A coolant pump hanging in a machine tool's tank draws part of its 35 L/min through an opening in its underside, and this part must keep chips over 2 mm and fingertips out of it, in thin emulsion at 5 to 60 °C. It seats under a 1.2 mm thick floor, in a recess 65.8 mm across and 3.8 mm deep with a 1.2 mm corner radius; the opening is 60 mm across, and three lugs 10 mm wide reach into it: two at ±37°, to 27 mm from the axis, and one at 180°, to 21 mm, with a 2.7 mm pilot hole 25.5 mm from the axis. A shaft tip turns on the axis 3.7 mm above the floor's underside, nothing may hang below the recess, and a fitter must get the part off from below with one hand tool; we need 8,000 a year.

Chips over 2 mm must stay out, so the holes are 1.8 mm, at 3 mm pitch. About 300 of them give 300 × 2.54 = 760 mm², and even the full 35 L/min would pass at 0.8 m/s.

The disc is stamped from 0.8 mm 304 sheet, which stands the emulsion. The webs between holes are 1.2 mm, wider than the sheet is thick, so they survive punching. At 63.2 mm across, the disc overlaps the opening's edge by 1.6 mm and still lies flat inside the recess's corner radius.

Two tabs, 6.5 mm wide, step up 2.3 mm. They pass through the opening beside the ±37° lugs, and a turn slides them over the floor with 0.3 mm of play. A single screw through the 3.8 mm hole opposite holds the third lug and stops the disc turning back, so one screw frees it. With 1 mm slots, the gaps beside the raised tabs reach 1.8 mm.

The part in CadQuery (millimetres):

```python
"""Strainer, way up as fitted. z = 0 is the disc's underside; the floor's underside is at z = 0.8."""

from math import cos, hypot, radians, sin, tan
import cadquery as cq

CUP_T = 1.2
MESH_HOLE, MESH_PITCH = 1.8, 3
STRAINER_R, STRAINER_SCREW, TAB_ANGLE, TAB_W, TAB_SLOT, TAB_ROOT = 31.6, 25.5, 37, 6.5, 1, 23.5
STRAINER_T = 0.8
STRAINER_HOLE = 3.8
TAB_TIP = 29.4
TAB_RAMP = 45
TAB_PLAY = 0.3
TAB_RISE = CUP_T + STRAINER_T + TAB_PLAY


def mesh(rows):
    """Hole centres of the 60 degree perforation."""
    return [((i + j % 2 / 2) * MESH_PITCH, j * MESH_PITCH * sin(radians(60))) for j in range(-rows, rows + 1) for i in range(-rows, rows + 1)]


def strainer_holes():
    def clear(x, y):
        tabs = [(x * cos(a) - y * sin(a), x * sin(a) + y * cos(a)) for a in (radians(TAB_ANGLE), -radians(TAB_ANGLE))]
        return (hypot(x, y) < STRAINER_R - 2.4 and hypot(x + STRAINER_SCREW, y) > 6
                and all(u < TAB_ROOT - 2.6 or abs(v) > TAB_W / 2 + TAB_SLOT + 2.2 for u, v in tabs))
    return [(v, u) for u, v in mesh(12) if clear(v, u)]


def tab():
    """A tab that steps up behind the floor, which is CUP_T thick, along +x."""
    miter = STRAINER_T / 2 * tan(radians(TAB_RAMP / 2))
    knee = TAB_ROOT + 1.5 * STRAINER_T * tan(radians(TAB_RAMP / 2))
    top = knee + TAB_RISE / tan(radians(TAB_RAMP))
    lower = [(TAB_ROOT - 1, 0), (knee + miter, 0), (top + miter, TAB_RISE), (TAB_TIP, TAB_RISE)]
    upper = [(TAB_ROOT - 1, STRAINER_T), (knee - miter, STRAINER_T),
             (top - miter, TAB_RISE + STRAINER_T), (TAB_TIP, TAB_RISE + STRAINER_T)]

    def corner(point):
        return cq.selectors.NearestToPointSelector((point[0], 0, point[1]))

    return (
        cq.Workplane("XZ")
        .polyline(lower + upper[::-1]).close()
        .extrude(TAB_W / 2, both=True)
        # inside of the bends
        .edges(corner(upper[1])).fillet(STRAINER_T)
        .edges(corner(lower[2])).fillet(STRAINER_T)
        # outside of the bends
        .edges(corner(lower[1])).fillet(2 * STRAINER_T)
        .edges(corner(upper[2])).fillet(2 * STRAINER_T)
    )


strainer = (
    cq.Workplane("XY")
    .circle(STRAINER_R)
    .moveTo(-STRAINER_SCREW, 0).circle(STRAINER_HOLE / 2)
    .extrude(STRAINER_T)
)

slot = (
    cq.Workplane("XY")
    .box(12, TAB_W + 2 * TAB_SLOT, 4 * STRAINER_T, centered=(False, True, True))
    .translate((TAB_ROOT - 0.5, 0, 0))
)
for angle in (TAB_ANGLE, -TAB_ANGLE):
    strainer = strainer.cut(slot.rotate((0, 0, 0), (0, 0, 1), angle))
    strainer = strainer.union(tab().rotate((0, 0, 0), (0, 0, 1), angle))

holes = (
    cq.Workplane("XY")
    .pushPoints(strainer_holes())
    .circle(MESH_HOLE / 2)
    .extrude(2 * STRAINER_T, both=True)
)

result = strainer.cut(holes)
```
